When a box of upright cover glasses is shut, something in the lid has to steady their upper edges and keep them off the hard ceiling. Taking the lid's rim plane as datum, the ceiling is 15.3 mm away; the room is 80 x 35.5 mm at the rim and closes in by 1 degree a side. A full stack of 59 glasses, 55 mm long, reaches about 11.8 mm past the rim, while the last 20 lean over and reach only about 8 mm; both should be held. The glasses stand on a soft 4 mm pad that gives as well. The part must stay in place with the lid open at any angle, and its push on the shut lid should stay below 3 N at the clasp. Yearly need: 200,000, for indoor use at 10 to 40 °C.

The reach of the last 20 glasses sets the thickness. An 8 mm pad on the ceiling comes down to 15.3 - 8 = 7.3 mm from the rim, so it still touches edges that stand at 8 mm.

A full stack leaves 3.5 mm under the ceiling. With the 4 mm pad below, 12 mm of foam is squeezed into about 7.5 mm, or roughly 40%. That calls for soft, open-cell polyurethane foam. I estimate 1.2 N at the clasp, to be tested.

The pad is a plain block, die-cut from sheet. Its 80.8 x 36.3 mm outline is at least 1 mm larger than the room where it sits, both ways, so the walls grip it without glue. It weighs under 1 g, which leaves that grip little to carry. The corners are rounded to 1.2 mm, so a bent steel rule can cut them.

The model, in FreeCAD:

```python
"""Lid pad. The origin is the middle of its face on the lid's ceiling, 15.3 mm from the rim plane; Z points toward the rim."""

import FreeCAD as App
import Part
from FreeCAD import Vector

LENGTH = 82
WIDTH = 37.5
WALL = 1
OVERSIZE, FOAM_R = 0.8, 1.2
FOAM_L, PAD_W = LENGTH - 2 * WALL + OVERSIZE, WIDTH - 2 * WALL + OVERSIZE
LID_PAD_T = 8
width = PAD_W
thickness = LID_PAD_T

foam = Part.makeBox(FOAM_L, width, thickness, Vector(-FOAM_L / 2, -width / 2, 0))
corners = [e for e in foam.Edges if e.BoundBox.ZLength > thickness / 2]
foam = foam.makeFillet(FOAM_R, corners)

result = foam
Part.show(result)
```
